A leaf chain turns a corner inside the arm of a pipe vise, and needs a roller there. Measure from the roller's axis.

The axle is a hardened 10 m6 dowel, fixed in two iron walls 21 mm apart. The chain has a 22 mm pitch, and its pins should pass the axis at a radius of 21 mm. Its plates are waisted: midway between pins their edge is 6.8 mm from the line of the pins. Over the plates the chain is 12.4 mm wide.

At worst the chain pulls with 10 kN and turns through 162 degrees. Movement is slow, a few centimetres at a time, with oil and grit about. Volume is 3,000 a year.

With pins on a 21 mm radius, the middle of a link lies sqrt(21² - 11²) = 17.9 mm from the axis. Take off the 6.8 mm of the waist and 11.1 mm is left, so the roller is 22 mm in diameter and the plates bear on it mid-link.

The load is 2 x 10 x sin 81° = 20 kN. On a 10 mm axle over 19 mm of length that is about 104 MPa, acceptable for slow turning if the surfaces are hard. The plates' narrow edges also need a hard surface. So I use 16MnCr5, turned from bar, case-hardened, then ground in the bore.

A length of 19 mm leaves 1 mm at each wall. After 1 mm chamfers, 17 mm of flat remains for a 12.4 mm chain. The 10.1 mm bore turns freely on the dowel.

The part in CadQuery (millimetres):

```python
"""Roller."""

import cadquery as cq

ROLLER_D, ROLLER_L, ROLLER_BORE, ROLLER_CHAMFER = 22, 19, 10.1, 1

roller = (
    cq.Workplane("XY")
    .cylinder(ROLLER_L, ROLLER_D / 2)
    .edges("%CIRCLE")
    .chamfer(ROLLER_CHAMFER)
    .faces(">Z")
    .workplane()
    .hole(ROLLER_BORE)
)

result = roller
```
